This gear takes torque from the first carrier of a two-stage planetary gearbox to the three planets of the second stage.

All distances run forward from the first carrier's front face:

- Behind that face, the carrier offers a 10 H7 hole with two flats 8.5 mm apart, 6 mm deep. The joint must have no play.
- Planets: 27 teeth, module 0.8, 20° pressure angle, straight, on centres 18 mm from the axis. Their teeth lie between 5.6 and 18.4 mm.
- A plate with an 18 mm bore surrounds the gear from 1 to 5 mm.
- A 6 × 13 × 5 mm ball bearing, from 20 to 25 mm, steadies the tip. Its inner ring must slip on.
- The bearing's outer ring belongs to a part that turns at another speed; gear teeth must not touch it.

Peak torque is 9 N m and speed 600 rpm, in grease. Yearly need: 4,000.

The centre distance fixes 18 teeth: 0.8 × (18 + 27) / 2 = 18 mm. At peak each planet takes 9 / (3 × 0.0072) = 417 N. Over 12.8 mm of face that gives about 920 MPa of contact pressure, so the gear is 16MnCr5, case-hardened to 60 HRC with a tough core.

The teeth run 19 mm, from the carrier's face to 1 mm short of the bearing. The shank, about 10 mm, and the 8 mm collar at the other end are both smaller than the 12.4 mm root circle. A hob can therefore run out at both ends, and the tooth ends form the shoulder against the carrier.

The shank is ground 0.05 mm oversize and pressed in, which removes play. Its two flats back up the grip. The tip is ground to 5.99 mm, so the bearing slips on, and the 8 mm collar, 1 mm long, keeps the teeth off the bearing's outer ring.

The model, in build123d:

```python
"""Slow sun. z = 0 lies in the first carrier's front face, and forward is -Z: the shank points to +Z, the tip to -Z.
Names that end in _AT or _END are stations, counted backward from the gearbox's mounting face; the carrier's front face is at 45."""

from math import acos, cos, degrees, dist, pi, radians, sin, tan
from build123d import *

BEARING_FIT = 0.01
PRESS = 0.03
KEY_ANGLE = 27
BEARINGS = {"6204": (20, 47, 14), "6810": (50, 65, 7), "686": (6, 13, 5), "6805": (25, 37, 7), "6804": (20, 32, 7), "6002": (15, 32, 9), "6000": (10, 26, 8)}
NOSE_BRG, MAIN_BRG, SUN_BRG, CARRIER_BRG, INPUT_BRG, DRIVE_BRG, TAIL_BRG = BEARINGS.values()
SUN_BRG_AT = 20
SUN_BRG_END = SUN_BRG_AT + SUN_BRG[2]
MODULE, PRESSURE_ANGLE = 0.8, 20
SUN_TEETH = 18
PLANETS = 3
TOOTH_PLAY = 0.02
RING_PLAY = 0.03
SLOW_AT = 26
FIRST_CARRIER_AT = 45
SHANK_D, SHANK_FLATS, SHANK_L, SLOW_SUN_PRESS = 10, 8.5, 6, 0.05  # both suns are pressed in, and have two flats


def stepped(start, rows, edge=0.4, inside=False, origin=None):
    """A stepped shaft or bore from the station start; rows are (diameter, end station). Every open edge gets a lead-in chamfer."""
    origin, way, points = start if origin is None else origin, -1 if inside else 1, []
    for k, (d, end) in enumerate(rows):
        for z, other, inward in ((start, k - 1, 1), (end, k + 1, -1)):
            rise = way * (d - rows[other][0]) / 2 if 0 <= other < len(rows) else edge + 1
            c = rise if rise < 0.55 else min(edge, rise - 0.45, end - start - 0.5)
            points += [(d - 2 * way * c, z - origin), (d, z + inward * c - origin)][::inward] if c > 0 else [(d, z - origin)]
        start = end
    return [p for p, q in zip(points, [(0, 0)] + points) if dist(p, q) > 1e-6]


SLOW_SUN_L = FIRST_CARRIER_AT - SLOW_AT
SLOW_SHANK, FAST_SHANK = ([(SHANK_D + press, 0), (SHANK_D + press, SHANK_L - 0.5), (SHANK_D - 1, SHANK_L)] for press in (SLOW_SUN_PRESS, PRESS))
SUN_JOURNAL = stepped(SUN_BRG_AT, [(SUN_BRG[0] - BEARING_FIT, SUN_BRG_END), (8, SLOW_AT)], 0.3, origin=FIRST_CARRIER_AT)[:-2] + [(8, -SLOW_SUN_L)]
FAST_ANGLE = KEY_ANGLE + 180 / PLANETS  # where the first carrier stands


def polar(r, angles):
    return [(r * cos(radians(a)), r * sin(radians(a))) for a in angles]


def level(z):
    return Plane.XY.offset(z)


def half_section(outside, inside=None, radius=0):
    """What lies between two turned outlines, or between one and the axis; radius rounds the corners along the first."""
    inside = inside or [(0, outside[0][1]), (0, outside[-1][1])]
    with BuildSketch(Plane.XZ) as s:
        Polygon(*[(d / 2, z) for d, z in outside + inside[::-1]], align=None)
        if radius:
            fillet([v for v in s.vertices() if any(abs(v.X - d / 2) + abs(v.Y - z) < 1e-6 for d, z in outside[1:-1])], radius)
    return s.sketch


def flank(teeth, inner, outer, thinner, count=5):
    """One involute flank, as (radius, angle from the tooth's middle)."""
    r = teeth * MODULE / 2
    base = r * cos(radians(PRESSURE_ANGLE))
    involute = lambda q: tan(acos(min(base / q, 1))) - acos(min(base / q, 1))
    first = max(inner, base)
    radii = [first + (outer - first) * k / (count - 1) for k in range(count)]
    return [(q, degrees((pi * MODULE / 2 - thinner) / (2 * r) + involute(r) - involute(q))) for q in radii]


def gear_outline(teeth, z, angle=0, internal=False):
    """Involute teeth, one of them at that angle. Internal: the room in a ring gear."""
    r = teeth * MODULE / 2
    root = r - 1.25 * MODULE
    side = flank(teeth, root, r + MODULE * (1.25 if internal else 1), -RING_PLAY if internal else TOOTH_PLAY)
    step, foot = 360 / teeth, side[0][1]
    with BuildLine() as tooth:
        for way in (-1, 1):
            Spline(*[polar(q, [way * a])[0] for q, a in side])
            if side[0][0] > root:
                Line(*polar(root, [way * foot]), *polar(side[0][0], [way * foot]))
        ThreePointArc(*polar(side[-1][0], [-side[-1][1], 0, side[-1][1]]))
        ThreePointArc(*polar(root, [foot, step / 2, step - foot]))
    with BuildSketch(level(z)) as s:
        make_face([e.moved(place) for place in PolarLocations(0, teeth, angle).local_locations for e in tooth.edges()])
    return s.sketch


def two_flats(oversize=0):
    with BuildSketch() as s:
        Circle((SHANK_D + oversize) / 2)
        Rectangle(2 * SHANK_D, SHANK_FLATS, mode=Mode.INTERSECT)
    return s.sketch


length = SLOW_SUN_L
angle = KEY_ANGLE - FAST_ANGLE
shank = SLOW_SHANK
journal = SUN_JOURNAL

with BuildPart() as p:
    revolve(half_section(shank), Axis.Z)
    extrude(two_flats(1), SHANK_L, mode=Mode.INTERSECT)
    extrude(gear_outline(SUN_TEETH, -length, angle), length)
    if journal:
        revolve(half_section(journal), Axis.Z)

result = p.part
```
